This ram pushes up a scissor table with up to 15.9 kN. Its lower end sits on a piston with a 14 mm pilot, 5 mm long, and an M12 stud that reaches 21 mm in; 307 mm above that face, a 16 mm pin in a lined bush, 18 mm outside and 12 mm long, joins it to two plates standing 17 mm apart. It slides through a 25 mm seal and a wiper, and when fully retracted the pin is 68 mm above the wiper's outer face. At full height the ram leans between the plates, which then reach 67 mm down from the pin. At full stretch, the distance from the lift's foot to the pin is 602 mm. The lift swings on a foot pin, parallel to the upper one, that lies 16 mm to the side of the ram's axis. Grinding dust settles on it. 1,000 a year.

The seal fixes the diameter at 25 mm, and buckling allows it: as one rod over the whole 602 mm, it would hold about 110 kN. C45 is strong enough. It's turned, ground and hard-chromed, so that dust wiped off at each stroke doesn't score it.

A 25 mm rod can't pass between plates 17 mm apart. The upper end is therefore milled to 12 mm, the bush's length. The flats begin 68 mm below the pin. They have to reach past 67 mm to clear the plates, and further down they would enter the wiper. This neck keeps 288 mm², so it sees 55 MPa of compression. The foot pin's 16 mm offset also puts a side force on the upper pin, 0.65 kN when retracted, which adds 40 MPa of bending where the flats begin: 95 MPa in all. At full stretch the side force is 0.42 kN, but the wiper is then 279 mm below the pin, and the round rod sees about 110 MPa there, a little more as it bows. C45 yields at over 300 MPa.

The lower end has the 14 mm register and an M12 thread to 26 mm depth. A long chamfer on its outer edge lets the seal ride on from there, since the eye end has edges that would cut it.

The model, in build123d:

```python
"""Ram."""

from math import asin, atan2, cos, degrees, sin, sqrt
from build123d import *

SKIRT = 64
LOW = 460
HEIGHT = 850
SIDES = (-1, 1)
RAIL = (30, 60, 3, 4.5)
HEAVY = (40, 60, 5, 6)
TUBE_W, TUBE_H, WALL, END_W = *RAIL[:3], HEAVY[0]
BASE_Z, UPPER_Z = 160, HEIGHT - SKIRT - TUBE_H / 2
PIN_OFF = 12  # hinges, pivots and axles lie this far off the middle of their tubes
ARM = 1000
HINGE_X = -492
EYE_AT = 352
EYE_UP = 40
BUSH_D = 18
PIN_Z, TOP_PIN_Z = BASE_Z - PIN_OFF, UPPER_Z + PIN_OFF
FOOT_X = -484
FOOT_OFF = 16
ROD_D = 25
EYE_FLAT = 68
FLOOR_Z = 54
PISTON_L = 30
STUD_M = 12
STUD_L = 21
PILOT = (14, 5)
EYE_W = 12
EYE_TIP = 15


def linkage(height):
    """The arms' slope, the unit's slope and its length from foot pin to eye at a table height."""
    a = asin((TOP_PIN_Z + height - HEIGHT - PIN_Z) / ARM)
    dx = HINGE_X - FOOT_X + EYE_AT * cos(a) + EYE_UP * sin(a)
    dz = (ARM - EYE_AT) * sin(a) + EYE_UP * cos(a)
    length = sqrt(dx**2 + dz**2 - FOOT_OFF**2)
    return degrees(a), degrees(atan2(dz, dx) + atan2(FOOT_OFF, length)), length


SHUT = int(linkage(LOW)[2])
ROD_L = SHUT - FLOOR_Z - PISTON_L  # from the piston to the eye


def rod(d, z0, z1, mode=Mode.ADD, at=(0, 0), plane=Plane.XY):
    """A round from z0 to z1 along the plane's normal, in the part that is being built."""
    with Locations(plane), Locations((*at, (z0 + z1) / 2)):
        Cylinder(d / 2, abs(z1 - z0), mode=mode)


def bore(d, z0, z1, at=(0, 0), plane=Plane.XY):
    rod(d, z0, z1, Mode.SUBTRACT, at, plane)


COARSE = {4: 0.7, 5: 0.8, 6: 1, 8: 1.25, 12: 1.75}


def tapped(m, z, depth, at=(0, 0)):
    """A blind thread from z, drilled three pitches deeper; a negative depth goes down."""
    bore(m, z, z + depth, at)
    bore(round(m - COARSE[m], 1), z, z + depth + (3 if depth > 0 else -3) * COARSE[m], at)


def rims(part, d, *heights):
    """The round edges of one diameter at these heights."""
    return [e for e in part.edges().filter_by(GeomType.CIRCLE)
            if abs(2 * e.radius - d) < 0.01 and any(abs(e.arc_center.Z - z) < 0.01 for z in heights)]


def lead_in(part, d, z, width):
    """A long chamfer for a seal to ride over, on the end face at z."""
    end = min(part.faces().filter_by(Axis.Z), key=lambda f: abs(f.center().Z - z))
    chamfer(rims(end, d, z), width, 3 * width, reference=end)


with BuildPart() as p:
    rod(ROD_D, 0, ROD_L + EYE_TIP)
    chamfer(rims(p, ROD_D, ROD_L + EYE_TIP), 1.5)
    lead_in(p, ROD_D, 0, 1.2)  # the seal and the wiper go on from this end
    tapped(STUD_M, 0, STUD_L + 5)
    bore(PILOT[0], 0, PILOT[1] + 1)
    chamfer(rims(p, PILOT[0], 0), 0.5)
    with Locations(*[(0, s * (EYE_W + ROD_D) / 2, ROD_L) for s in SIDES]):
        Box(ROD_D, ROD_D, 2 * EYE_FLAT, mode=Mode.SUBTRACT)
    bore(BUSH_D, -ROD_D, ROD_D, (0, ROD_L), Plane.XZ)

result = p.part
```
